A slurry pump of 38 kg rides behind the hood of a dredging crawler, and this part carries it and joins its inlet to the suction duct below. On the pump's axis, the inlet is 100 mm across and four M8 threads lie on a radius of 98 mm, at 52° either side of straight ahead and straight astern. Along the pump's lower face the hood's flat steel back is 123 mm ahead of the axis; it comes 0.36 mm nearer for each millimetre below, since the pump leans back 20°. The pump's centre of mass lies about 130 mm up the axis from that face. The duct is 110 mm wide inside, with 5 mm walls. Pressure in the pump pushes its bottom cover down with about 5 kN, and jolts can double its weight. The pump is unbolted from below for repair, in silty water; 60 a year.

A flat plate welded to the hood's back does the job, with the duct welded under it. I choose 12 mm S235. Since the pump leans back, its weight hangs 118 × cos 20° + (130 + 12) × sin 20° = 160 mm behind the hood. Twice that weight gives 750 × 160 / 4,800 = 25 MPa there, before the duct's walls help.

The plate is 200 mm wide and reaches 92 mm behind the axis, with 25 mm corners there. Its front edge is cut square, 118 mm ahead. Since the hood's back slopes away from it, the lower edge touches and the top stands open by about 4 mm, which makes a groove for the weld without bevelling. At 20° the groove is too narrow to fuse down to its root, so a fillet along the underside, outside the duct, backs it up.

The 100 mm hole matches the inlet, so there is no step for stones to lodge on. The four 9 mm holes come out 77 mm from the centreline, outside the duct's walls at 60 mm, where a socket reaches the bolts from below. The cover's 5 kN is about 1.3 kN a bolt. One laser cut makes the whole part.

The model, in CadQuery:

```python
"""Pump seat. The origin is on the pump's axis, at the plate's underside; x points ahead, and z up the axis to the pump."""

import math
import cadquery as cq

CLEAR = {3: 3.4, 4: 4.5, 6: 6.6, 8: 9, 10: 11, 12: 13.5, 16: 17.5}
HOOD_BACK_X = 755
PUMP_AT, PUMP_TILT = (622, -15, 282), 20
RING_HALF = 44
PUMP_CIRCLE = 98
SEAT_BOLT_ANGLES = (52, 128, 232, 308)
WEAR_T, INLET_D, SEAT_T, SEAT_REAR, SEAT_HALF = 8, 100, 12, -92, 100
SEAT_LOW = -RING_HALF - WEAR_T - SEAT_T


def polar(radius, angle):
    return radius * math.cos(math.radians(angle)), radius * math.sin(math.radians(angle))


SEAT_BOLTS = [polar(PUMP_CIRCLE, a) for a in SEAT_BOLT_ANGLES]
SEAT_FRONT = (HOOD_BACK_X - PUMP_AT[0] + SEAT_LOW * math.sin(math.radians(PUMP_TILT))) / math.cos(math.radians(PUMP_TILT))

seat = (
    cq.Workplane("XY", origin=(SEAT_REAR, 0, 0))
    .box(SEAT_FRONT - SEAT_REAR, 2 * SEAT_HALF, SEAT_T, centered=(False, True, False))
    .edges("|Z and <X")
    .fillet(25)
    .faces(">Z")
    .workplane(origin=(0, 0, 0))
    .hole(INLET_D)
    .pushPoints(SEAT_BOLTS)
    .hole(CLEAR[8])
)

result = seat
```
